Two round punches cut wrappers from a dough sheet. As they rise, the sheet clings to them. This part must hold it down.

Datum: the cutting die's top face, and the midpoint between the punches.

- Punches: 86 mm across, 92 mm apart, side by side. When raised, their rims stand 18 mm above the die, and the 36 mm nose in the middle of each 7 mm above it.
- The sheet, up to 1.2 mm thick, slides over the die and needs at least 4 mm of height.
- Two side plates, 8 mm thick, stand with their inner faces 232 mm apart, square to the line of the punches. Each has two 5.5 mm holes, 11 mm above the die and 40 mm either side of that line.
- Two springs lift the punches, with up to 180 N each at the bottom of the stroke.
- 83 strokes a minute; flour and dough. 40 parts a year.

The sheet comes off the punches when they rise through holes that it can't follow. The part is therefore a plate across both punches, with two 88 mm holes: 1 mm of clearance all round, so it never guides or rubs them. Between the holes 4 mm of metal remain.

At 10 mm thick, it lies from 6 to 16 mm above the die. The sheet passes below, and the rims of the raised punches clear its top by 2 mm. Their noses stay in the holes, and end 1 mm above its underside.

If both springs hang on the sheet with 180 N each, the section through a hole carries 180 x 70 = 12,600 N mm on two strips that total 28 x 10 mm. That is 27 MPa, easy for aluminium 6061. Four M5 threads in the ends take screws through the side plates, with 2.5 mm of metal above and below. The outline and holes are laser-cut, then the ends are drilled and tapped in a jig.

The model, in build123d:

```python
"""Stripper, the right way up, in the machine's coordinates: the die's top face lies at z = 916, and the midpoint between the punches at x = 0, y = 260."""

import math
from build123d import *

UP = (0, 0, 1)
RIGHT = (1, 0, 0)
CUT = Mode.SUBTRACT
SIDES = (1, -1)
HOME = Location()
PITCH = {3: 0.5, 4: 0.7, 5: 0.8, 6: 1, 8: 1.25, 10: 1.5, 12: 1.75, 16: 2}  # ISO 261, coarse


def aim(point, way, x_dir=None):
    """The place at a point whose z looks along way; on a lying axis x points up."""
    return Location(Plane(point, x_dir or (UP if abs(Vector(way).Z) < 0.5 else RIGHT), way))


def spot(place, point):
    return tuple((place * Pos(*point)).position)


def copies(piece, *numbers):
    """Names of copies: copies("Pin", 3) gives 1 to 3, copies("Pin", 4, 6) gives 4 to 6."""
    return [f"{piece}-{n}" for n in range(numbers[0] if len(numbers) > 1 else 1, numbers[-1] + 1)]


class Screws:
    """A pattern of like screws: the way their heads face, and the points on which the heads bear, repeated in each of the frames."""
    patterns = []
    styles = {"cap": ("Cap screw", "ISO4762"), "button": ("Button screw", "ISO7380"), "hex": ("Hex bolt", "ISO4017"), "set": ("Set screw", "ISO4026")}

    def __init__(self, style, d, length, way, points, frames=(HOME,), body="frame"):
        self.style, self.d, self.length, self.body = style, d, length, body
        self.piece, self.standard = (f"{word} M{d}x{length}" for word in self.styles[style])
        self.local = [aim(point, way) for point in points]
        self.places = [frame * place for frame in frames for place in self.local]
        before = len(self.all_of(self.piece))
        self.names = copies(self.piece, before + 1, before + len(self.places))
        self.patterns.append(self)

    @classmethod
    def all_of(cls, piece):
        return [place for pattern in cls.patterns if pattern.piece == piece for place in pattern.places]


def across(axis, at):
    """The plane across an axis. Its coordinates are (y, z), (x, z) or (x, y)."""
    return {"x": Plane.YZ.offset(at), "y": Plane.XZ.offset(-at), "z": Plane.XY.offset(at)}[axis]


def block(x0, x1, y0, y1, z0, z1, mode=Mode.ADD):
    with Locations(((x0 + x1) / 2, (y0 + y1) / 2, (z0 + z1) / 2)):
        Box(abs(x1 - x0), abs(y1 - y0), abs(z1 - z0), mode=mode)


def rounds(axis, start, end, d, *centres, mode=Mode.ADD):
    middle = across(axis, (start + end) / 2)
    with Locations(*[Location(middle) * Pos(*centre) for centre in centres or [(0, 0)]]):
        Cylinder(d / 2, abs(end - start), mode=mode)


def holes(axis, start, end, d, *centres):
    rounds(axis, start, end, d, *centres, mode=CUT)


def sunk(places, d, depth, above=0):
    with Locations(*[place * Pos(0, 0, (above - depth) / 2) for place in places]):
        Cylinder(d / 2, depth + above, mode=CUT)


def tap(*patterns, frame=HOME):
    """Tapped holes, which run on past the screw's tip."""
    for screws in patterns:
        sunk([frame.inverse() * place for place in screws.local], screws.d, screws.length + math.ceil(3.5 * PITCH[screws.d]))


MOULD_R, MOULD_PITCH = 260, 92  # y of the punches, and distance between them
ROWS = [side * MOULD_PITCH / 2 for side in SIDES]
FRAME_IN = 116
FRAME_T = 8
FRAME_OUT = FRAME_IN + FRAME_T
TURN_ROLLER = (162, 940)


def both_sides(style, d, length, axis, half, points, sides=SIDES):
    """Screws that face outward from two side plates."""
    return [Screws(style, d, length, *(((0, side, 0), [(u, side * half, z) for u, z in points]) if axis == "y" else ((side, 0, 0), [(side * half, u, z) for u, z in points]))) for side in sides]


PUNCH_D = 86
CUT_DIE = (904, 916)
STRIPPER = (922, 932)
CUTTER_BODY = (966, 1080)
PUNCHES = [(x, MOULD_R) for x in ROWS]
CHUTE = Pos(0, 104, 1283) * Rot(7, 0, 0)
CHUTE_T, CHUTE_LONG = 12, 290
CUTTER_SCREWS = [*both_sides("cap", 5, 25, "x", FRAME_OUT, [(MOULD_R + side * 40, sum(part) / 2) for part in (CUT_DIE, STRIPPER) for side in SIDES]),
                 *both_sides("cap", 8, 20, "x", FRAME_OUT, [(MOULD_R + side * 20, CUTTER_BODY[1] - 60) for side in SIDES]), *both_sides("hex", 6, 20, "x", FRAME_OUT, [TURN_ROLLER]),
                 *both_sides("cap", 5, 25, "x", FRAME_OUT, [spot(CHUTE, (0, CHUTE_T / 2, -z))[1:] for z in (CHUTE_LONG - 10,)])]
DOWEL_SPOTS = [(MOULD_R + side * 22, sum(CUT_DIE) / 2) for side in SIDES] + [(MOULD_R, z) for z in (980, 1046)]  # these hold the parts below and above; none meets this plate
CUTTER_DOWELS = [aim((side * FRAME_OUT, *point), (-side, 0, 0)) for side in SIDES for point in DOWEL_SPOTS]


def cutter_dowels():
    sunk([place * Rot(180, 0, 0) for place in CUTTER_DOWELS], 6, 22)


levels = STRIPPER
d = PUNCH_D + 2

with BuildPart() as plate:
    block(-FRAME_IN, FRAME_IN, MOULD_R - 58, MOULD_R + 58, *levels)
    holes("z", *levels, d, *PUNCHES)
    tap(*CUTTER_SCREWS[:2])
    cutter_dowels()

result = plate.part
```
